This is the right half of the hard body inside a walking plush puppy. It carries legs, drive, neck and tail. Positions are mm behind and above the front hip; depths are from the mid-plane, where the left half joins.

- Hips at (0, 0) and (80, 0): legs with 7.8 mm bores, 26.2 to 31.1 deep, each held by a 2.6 x 8 screw. A forced leg loads a hip with 400 N.
- A crank turns outside from 26.3 deep, about (4.9, 13.1); its 7 mm hub passes through the wall.
- Gear case, face at 16: a 9.2 mm boss at (4.9, 13.1) and a 4 mm peg at (70, 11.5), both to 18.5.
- Neck pin 3 x 32 mm at (-6, 45); the head's hub reaches 10.6 deep. The head takes 67 N sideways.
- Tail journal 5 mm, leaning back 45 degrees through (88.5, 23.5).
- Leash bush, 4.6 mm square, in the back at 56; pull 70 N.
- A 27 mm speaker at the front, a battery box from below.
- Left half: four 2.3 x 8 screws, at (-6, -9.6), (-12, 19), (90.5, -8) and (90.5, 7).
- A 5 mm neck spring stands on the mid-plane at (-14.5, 26.3) and pushes the head up with 2 N.
- 100,000 a year.

Many seats in one shell, at this volume, make it an injection moulding in ABS. It is a 26 mm deep tray with 1.6 mm walls and 2 degrees of draft, parted on the mid-plane. The neck, leash and tail openings lie in that rim, so both halves close round those parts.

The hip bosses are 7.6 mm thick. 400 N in the middle of the leg's bore, 2.7 mm from the wall, gives about 25 MPa round the screw hole. A leg that tilts adds to that, so the hip must be tested. Two ribs, 7 mm deep, run behind each hip over the height of the shell and spread that load.

The neck lug has a blind boss that takes 5.2 mm of the pin, because a sideways push on the head bends the lug outward. A gusset braces it from outside. Round the leash the back is 2.4 mm thick.

Sockets for the gear case's boss and peg stand up from the floor; two points keep the case from turning. The four screw bosses reach 1 mm past the seam to locate the left half, and they are cored from outside to avoid thick lumps.

CAD program (CadQuery, mm):

```python
"""Torso right. x runs back from the front hip, y from the mid-plane to the right, and z up from the floor: the hips lie at z = 69."""

import math
import cadquery as cq


def turned(angle, length=1.0, start=(0, 0)):
    """The place that lies length away from start at that angle."""
    return start[0] + length * math.cos(math.radians(angle)), start[1] + length * math.sin(math.radians(angle))


def bearing(a, b):
    return math.degrees(math.atan2(b[1] - a[1], b[0] - a[0]))


CORD_X = 56
HIP_Z = 69
HIP_SPAN = 80
ROCKER = 14
FRONT_HIP, REAR_HIP = (0, HIP_Z), (HIP_SPAN, HIP_Z)
CRANK_ANGLE = math.degrees(math.acos(2 * ROCKER / HIP_SPAN))  # at mid-stride the link from each crank to the rear leg stands square to the line from hip to crank
CRANK = turned(CRANK_ANGLE, ROCKER, FRONT_HIP)
NECK = (-6, HIP_Z + 45)
TAIL_AT = (88.5, 92.5)
TAIL_RAKE = 45
TAIL_WAY = (turned(TAIL_RAKE)[0], 0, turned(TAIL_RAKE)[1])
TRAIN_Z = 80.5
RUN = 0.2
CASE_HALF = 16
CASE_BOSS_D = 9.2
CASE_PEG = (70, TRAIN_Z)
CASE_PEG_D = 4
WALL = 1.6
FIT_DRAFT = 0.55
DRAFT = 0.7
SHELL_DRAFT = 2
SHUT_OFF = 3
TORSO_X, TORSO_Z, TORSO_HALF, TORSO_EDGE, TORSO_CORNERS = (-20, 98.5), (52, 101), 26, 6, (8, 8, 9, 12)
FLOOR = TORSO_HALF - WALL
TORSO_SCREWS = [(-6, 59.4), (-12, 88), (90.5, 61), (90.5, 76)]
PILOT_D = 1.9
BOSS_D = 5
WELL_D = 5.2
WELL_BOSS_D = 7.6
NECK_WINDOW, LUG_Y, NECK_PIN_D, NECK_PIN_LONG = (-11.8, 26.2), 10.8, 3, 32  # the pin lies deep in both lugs, which a sideways push on the head spreads
SPRING_X, SPRING_Z = NECK[0] - 8.5, (95.3, 112)
NECK_SPRING = dict(wire=0.4, outer=5, active_coils=10, free_length=25, fitted_length=SPRING_Z[1] - SPRING_Z[0])  # 2 N: bears the head's overhang
TAIL_JOURNAL_D = 5
TAIL_BEARING = (6, 14.6)
TAIL_FINGER = 10
TAIL_FINGER_HALF = 1.4
TAIL_STOP = 27
TAIL_STOP_OUT, TAIL_STOP_Y = turned(TAIL_STOP + 90, TAIL_FINGER_HALF, turned(TAIL_STOP, TAIL_FINGER))  # where the finger's tip meets a stop
SPEAKER_X = -17.7
SPEAKER_Z = 71
SPEAKER_RIM = 2.4
LINK_Y = (31.4, 33.4)
HIP_D = 7.6
HIP_PILOT_D = 2.1
HIP_RIB_X = 2.9
HIP_RIB_Y = 17.4
CORD_WALL = 2.4
CORD_NECK = 4.6
BAY_X = (12, 67.6)
BAY_TOP = 67
BAY_WALL = 1.4
TONGUE_X = (-0.7, 85)
TONGUE_HALF = 8


def across(outline, y0, y1, draft=0.0):
    """A side outline drawn from y0 to y1."""
    return cq.Workplane("XZ", origin=(0, y0, 0)).placeSketch(outline).extrude(y0 - y1, taper=draft)


def polygon(*corners):
    return cq.Sketch().polygon([*corners, corners[0]])


def oblong(u0, u1, v0, v1):
    return cq.Sketch().push([((u0 + u1) / 2, (v0 + v1) / 2)]).rect(u1 - u0, v1 - v0).reset()


def rod(start, way, d, length, draft=0.0):
    if draft:
        end_r = d / 2 - length * math.tan(math.radians(draft))
        return cq.Workplane(obj=cq.Solid.makeCone(d / 2, end_r, length, cq.Vector(*start), cq.Vector(*way)))
    return cq.Workplane(obj=cq.Solid.makeCylinder(d / 2, length, cq.Vector(*start), cq.Vector(*way)))


def peg(at, d, y0, y1, draft=0.0):
    """A round feature across the body, d wide at y0."""
    return rod((at[0], y0, at[1]), (0, math.copysign(1, y1 - y0), 0), d, abs(y1 - y0), draft)


def spigot(at, d, y0, y1, lead=0.3, draft=0.0):
    """A peg whose end at y1 has a lead-in."""
    way = math.copysign(1, y1 - y0)
    end_d = d - 2 * (abs(y1 - y0) - lead) * math.tan(math.radians(draft))
    return peg(at, d, y0, y1 - way * lead, draft).union(peg(at, end_d, y1 - way * lead, y1, 45))


def socket(at, d, y0, y1, lead=0.3, draft=0.0):
    """A bore whose mouth at y0 has a lead-in."""
    way = math.copysign(1, y1 - y0)
    return peg(at, d + 2 * lead, y0, y0 + way * lead, 45).union(peg(at, d, y0 + way * lead, y1, draft))


def pilot(at, y0, y1):
    """For a tapping screw that enters at y0."""
    return peg(at, PILOT_D, y0, y1, FIT_DRAFT)


def evenly(count, start=0.0, end=1.0):
    return [start + (end - start) * k / (count - 1) for k in range(count)]


ROOM = 300  # reaches past the whole dog


def torso_shell(inset):
    """One half of the torso, from the middle plane outward; with an inset, the room in it."""
    (x0, x1), (z0, z1) = TORSO_X, TORSO_Z
    outline = oblong(x0 + inset, x1 - inset, z0 + inset, z1 - inset)
    for corner, radius in zip(("<X and <Y", ">X and <Y", ">X and >Y", "<X and >Y"), TORSO_CORNERS):
        outline = outline.vertices(corner).fillet(radius - inset).reset()
    shell = across(outline, 0, TORSO_HALF - inset, SHELL_DRAFT)
    return shell.faces(">Y").edges().fillet(TORSO_EDGE - inset)


def neck_lug():
    """The outline that a belt takes round two circles, from the back's inner face upward."""
    a, ra, b, rb = (NECK[0] + 1, TORSO_Z[1] - 1), 5.9, NECK, 5
    way, lean = bearing(a, b), math.degrees(math.acos((ra - rb) / math.dist(a, b)))
    p = [turned(way + k * lean, r, c) for c, r, k in ((a, ra, 1), (a, ra, -1), (b, rb, -1), (b, rb, 1))]
    return (
        cq.Workplane("XZ", origin=(0, LUG_Y, 0))
        .moveTo(*p[0])
        .threePointArc(turned(way, -ra, a), p[1])
        .lineTo(*p[2])
        .threePointArc(turned(way, rb, b), p[3])
        .close()
        .extrude(-3)
        .intersect(cq.Workplane("XY", origin=(0, 0, TORSO_Z[1] - 1.6)).box(ROOM, ROOM, ROOM, centered=(True, True, False)))
    )


def lug_gusset():
    top, lug = TORSO_Z[1], LUG_Y + 2
    slope = (
        cq.Workplane("YZ", origin=(-10, 0, 0))
        .polyline([(lug, top - 1.6), (lug + 6, top - 1.6), (lug, NECK[1] - 3)])
        .close()
        .extrude(10)
    )
    return across(oblong(-HIP_RIB_X - 0.8, 0.8 - HIP_RIB_X, top - 1.6, NECK[1]), lug, lug + 6, DRAFT).intersect(slope)


def cord_pad():
    """The back is thicker round the leash, which bears a pull of 70 N."""
    return across(oblong(CORD_X - 18, CORD_X + 18, TORSO_Z[1] - 1.2, TORSO_Z[1] - WALL + CORD_WALL), 0, 18, 1)


def torso_notches():
    """Openings in the rim: neck, neck spring, leash, tail, battery box and speaker grille."""
    top, bottom = TORSO_Z[1], TORSO_Z[0]
    return [across(oblong(*NECK_WINDOW, top - 4, top + 1), 0, LUG_Y, SHUT_OFF),
            rod((SPRING_X, 0, SPRING_Z[0]), (0, 0, 1), NECK_SPRING["outer"] + 2, top + 1 - SPRING_Z[0]),
            across(oblong(CORD_X - CORD_NECK / 2 - 0.2, CORD_X + CORD_NECK / 2 + 0.2, top - 3, top + 2), 0, CORD_NECK / 2 + 0.1, SHUT_OFF),
            tail_round(TAIL_JOURNAL_D + RUN, TAIL_BEARING[0] - 1, TAIL_BEARING[1] + 1),
            across(oblong(TONGUE_X[0] - 0.7, TONGUE_X[1] + 0.7, bottom - 1, bottom + 3), 0, TONGUE_HALF + 0.2, SHUT_OFF),
            across(oblong(BAY_X[0] - BAY_WALL - 1.6, BAY_X[1] + BAY_WALL + 1.6, bottom - 2, bottom + 8.5), 0, TORSO_HALF + 0.5, SHUT_OFF),
            *(across(oblong(TORSO_X[0] - 1, SPEAKER_X + 0.2, z - 1, z + 1), 0, 9 - abs(z - SPEAKER_Z) / 2, SHUT_OFF)
              for z in evenly(5, SPEAKER_Z - 7, SPEAKER_Z + 7))]


def on_tail_pivot(along, beside=0.0):
    """A place so far along the tail's pivot, and so far behind it."""
    return turned(TAIL_RAKE - 90, beside, turned(TAIL_RAKE, along, TAIL_AT))


def tail_round(d, start, end):
    x, z = on_tail_pivot(start)
    return rod((x, 0, z), TAIL_WAY, d, end - start)


def tail_boss():
    """Half of the tail's bearing, on the rump's upper corner."""
    return tail_round(TAIL_JOURNAL_D + 2 * WALL, TAIL_BEARING[0] + 1, TAIL_BEARING[1]).intersect(
        cq.Workplane("XY").box(2 * ROOM, ROOM, ROOM, centered=(True, False, False)))


deep = FLOOR + 0.8
inside = peg(CRANK, CASE_BOSS_D + 2.6, CASE_HALF + 0.1, deep, -DRAFT)
inside = inside.union(peg(CASE_PEG, CASE_PEG_D + 2.5, CASE_HALF + 0.1, deep, -DRAFT))
for at in TORSO_SCREWS:
    inside = inside.union(peg(at, WELL_BOSS_D, 7.6, deep, -DRAFT))
stop_x, stop_z = on_tail_pivot(0, TAIL_STOP_OUT)
ribs = [(polygon(*(on_tail_pivot(TAIL_BEARING[0] - 0.2 + s, t) for s, t in ((0, -7), (0, 7), (4, 7), (4, -7)))), 0),  # the tail's thrust face
        (oblong(stop_x - 1.4, TORSO_X[1], stop_z - WALL / 2, stop_z + WALL / 2), TAIL_STOP_Y),  # stops the tail lever when the tail is bent aside
        (oblong(TORSO_X[0], SPRING_X + 3.5, SPRING_Z[0] - 1.4, SPRING_Z[0] + 0.2), 0),  # the neck spring's seat
        (oblong(SPEAKER_X + SPEAKER_RIM - 0.1, SPEAKER_X + SPEAKER_RIM + 1.4, SPEAKER_Z - 10, SPEAKER_Z + 10), 8.5),
        *((oblong(TORSO_X[0], SPEAKER_X + SPEAKER_RIM + 0.5, z - 0.7, z + 0.7), 11) for z in (SPEAKER_Z - 8.5, SPEAKER_Z + 8.5)),
        (oblong(BAY_X[0] + 6, BAY_X[1] - 6, BAY_TOP + BAY_WALL + 0.1, BAY_TOP + BAY_WALL + 1.4), 17),
        *((oblong(x - 0.7, x + 0.7, *TORSO_Z), HIP_RIB_Y) for hip in (FRONT_HIP, REAR_HIP) for x in (hip[0] - HIP_RIB_X, hip[0] + HIP_RIB_X))]
for hip in (FRONT_HIP, REAR_HIP):
    inside = inside.union(peg(hip, 2 * HIP_RIB_X, deep, FLOOR - 2, DRAFT))
for outline, reach in ribs:
    inside = inside.union(across(outline, deep, reach, FIT_DRAFT))
inside = inside.intersect(torso_shell(WALL / 2))

half = torso_shell(0).cut(torso_shell(WALL)).union(inside).union(cord_pad()).union(tail_boss())
for notch in torso_notches():
    half = half.cut(notch)
# lug for the neck pin
half = (
    half.union(neck_lug())
    .union(lug_gusset())
    .union(peg(NECK, 6.4, LUG_Y, NECK_PIN_LONG / 2 + 1.4, DRAFT))
    .cut(socket(NECK, NECK_PIN_D + 0.05, LUG_Y, NECK_PIN_LONG / 2 + 0.1))
)
# hips
for hip in (FRONT_HIP, REAR_HIP):
    half = half.union(spigot(hip, HIP_D + 0.05, TORSO_HALF, LINK_Y[0], draft=FIT_DRAFT))
    half = half.cut(peg(hip, HIP_PILOT_D, LINK_Y[0], FLOOR - 2, FIT_DRAFT))
# seats of the gear case, and the crank's hole
half = (
    half.cut(socket(CRANK, CASE_BOSS_D + RUN, CASE_HALF + 0.1, FLOOR, draft=FIT_DRAFT))
    .cut(peg(CRANK, 7.6, FLOOR, TORSO_HALF))
    .cut(socket(CASE_PEG, CASE_PEG_D + 2 * RUN, CASE_HALF + 0.1, FLOOR, draft=FIT_DRAFT))
)
for at in TORSO_SCREWS:
    half = half.union(spigot(at, BOSS_D + 0.2, 7.6, -1, draft=DRAFT))
    half = half.cut(pilot(at, -1, 9))
# wells cored from outside
for at in TORSO_SCREWS:
    half = half.cut(peg(at, WELL_D, 9, TORSO_HALF + 1, -DRAFT))

result = half
```
